- Makes the rotor of a vacuum rotary union turn with a lifter's cup frame, so that its tubes carry no torque.
- Datum: rotation axis, and the front face of a 50 mm square post centred 185 to the left.
- The post has two M5 threads, 12 above and 12 below the axis' height.
- The rotor is 32 across, with two flats 24 apart, from 24 to 28.6 ahead of the datum. It must be free to float.
- Between them a spindle nut, 81 over its corners, stands 19 ahead. The union's fixed hexagon, 37 over its corners, stands 24 ahead, right behind the rotor.
- Two 6 mm tubes leave the rotor toward the post; their clip needs an M4 thread 95 left of the axis.
- Torque about 1 N m. The glass meets the cups' lips 58 ahead, and is drawn in to 48.5 as they grip.
- 200 a year.

The post's face and the rotor's flats lie at different depths, so the part is a strip with two opposite bends: 3 mm S235, 40 wide, laser-cut and powder-coated.

The step is 25 mm. The fork then fills 25 to 28 ahead of the post, inside the flats' 24 to 28.6, and passes 6 mm in front of the spindle nut and 1 mm in front of the union's hexagon. The gripped glass stays 20 mm away.

Bending to size alone doesn't surely leave the rotor free: the fork has 1 mm of room behind it and 0.6 in front, but half a degree of error in one bend moves its end by 1.4 mm. So the drawing calls for the coated part to be tried on its post, and taken off and bent true in a vice with soft jaws, until a 0.3 mm feeler gauge passes both behind the screwed-on fork and in front. It can't be bent in place: the strip springs back from the first 6 mm, and has only 1.6 mm to move in.

An open fork, rather than a hole, lets the rotor float and lets the part slide on from the side after the union is in. The slot is 24.4 wide for the 24 mm flats, flares at its mouth, and ends 2 mm beyond the rotor's edge. The prongs are 7.8 wide, ample for 1 N m.

Two 5.5 holes take the post's screws, and the tube clip's M4 thread is cut straight into the sheet.

The model, in build123d:

```python
"""Union driver. Its fork turns the union's rotor with the frame, and leaves it free to float; the tubes carry no torque."""

import math
from build123d import *

HEAD_Y, HEAD_T = 745, 15
DISC_Y = HEAD_Y + HEAD_T
FRAME_Y = 800
TUBE = 50
POST_X = 185
UNION_FLATS = 24
DRIVER_T, DRIVER_W, DRIVER_OUT, DRIVER_SCREW_Z, TUBE_CLIP_X = 3, 40, 5, 12, -95  # DRIVER_OUT: its fork, ahead of the spindle
FREE = {3: 3.4, 4: 4.5, 5: 5.5, 6: 6.6, 8: 9, 10: 11, 12: 13.5, 14: 15.5, 16: 17.5}
Z = Vector(0, 0, 1)
SIDES = (-1, 1)
CUT = Mode.SUBTRACT


def sin(degrees):
    return math.sin(math.radians(degrees))


def cos(degrees):
    return math.cos(math.radians(degrees))


def polygon(*corners):
    """A sketch through corners (x, y) or (x, y, radius)."""
    with BuildSketch(mode=Mode.PRIVATE) as sketch:
        Polygon(*[c[:2] for c in corners], align=None)
        for x, y, radius in (c for c in corners if len(c) == 3):
            fillet(sketch.vertices().sort_by_distance((x, y, 0))[0], radius)
    return sketch.sketch


def plate(sketch, thickness, z=0, mode=Mode.ADD):
    extrude(sketch.moved(Pos(0, 0, z)), thickness, dir=Z, mode=mode)


def rod(diameter, start, end, mode=Mode.ADD):
    way = Vector(end) - Vector(start)
    add(Solid.make_cylinder(diameter / 2, way.length, Plane(start, z_dir=way)), mode=mode)


def legs(strip):
    """Walks a bent strip: (start, heading, thickness, moves). A move is a length, or (angle, inner radius); the metal lies to the left."""
    start, heading, thickness, moves = strip
    here, found = Vector(*start), []
    for move in moves:
        along, left = Vector(cos(heading), sin(heading)), Vector(-sin(heading), cos(heading))
        found.append((move, here, along, left))
        if isinstance(move, tuple):
            heading += move[0]
            here += (left - Vector(-sin(heading), cos(heading))) * bend_centre(move, thickness)
        else:
            here += along * move
    return found


def bend_centre(move, thickness):
    """How far left of the strip's right face a bend's centre lies."""
    angle, radius = move
    return radius + thickness if angle > 0 else -radius


def bent(strip, z0, z1):
    """Extrudes the strip's section."""
    thickness, edges = strip[2], []
    for move, here, along, left in legs(strip):
        for start, inset in ((here, 0), (here + left * thickness, thickness)):
            if isinstance(move, tuple):
                chord = left - left.rotate(Axis.Z, move[0])
                edges.append(Edge.make_tangent_arc(start, along, start + chord * (bend_centre(move, thickness) - inset)))
            else:
                edges.append(Edge.make_line(start, start + along * move))
    ends = [Edge.make_line(edges[0] @ 0, edges[1] @ 0), Edge.make_line(edges[-2] @ 1, edges[-1] @ 1)]
    plate(Face(Wire(edges + ends)), z1 - z0, z0)


SPINDLE_LENGTH = 110
DRIVER_RISE = DISC_Y + SPINDLE_LENGTH + DRIVER_OUT - FRAME_Y - TUBE
# On the drawing: try it on its post, and take it off and bend it true, until a 0.3 feeler gauge passes behind the screwed-on fork and in front.
DRIVER_STRIP = (-POST_X - 15, 0), 0, DRIVER_T, [40, (90, DRIVER_T), DRIVER_RISE - 3 * DRIVER_T, (-90, DRIVER_T), POST_X - 22]

half = UNION_FLATS / 2 + 0.2
with BuildPart() as part:
    bent(DRIVER_STRIP, -DRIVER_W / 2, DRIVER_W / 2)
    extrude(Plane.XZ * polygon((-18, -half, 4), (10, -half), (12, -half - 2), (12, half + 2), (10, half), (-18, half, 4)), -DRIVER_RISE - DRIVER_T, mode=CUT)
    for side in SIDES:
        rod(FREE[5], (-POST_X, 0, side * DRIVER_SCREW_Z), (-POST_X, DRIVER_T, side * DRIVER_SCREW_Z), CUT)
    rod(4, (TUBE_CLIP_X, DRIVER_RISE, 0), (TUBE_CLIP_X, DRIVER_RISE + DRIVER_T, 0), CUT)

result = part.part
```
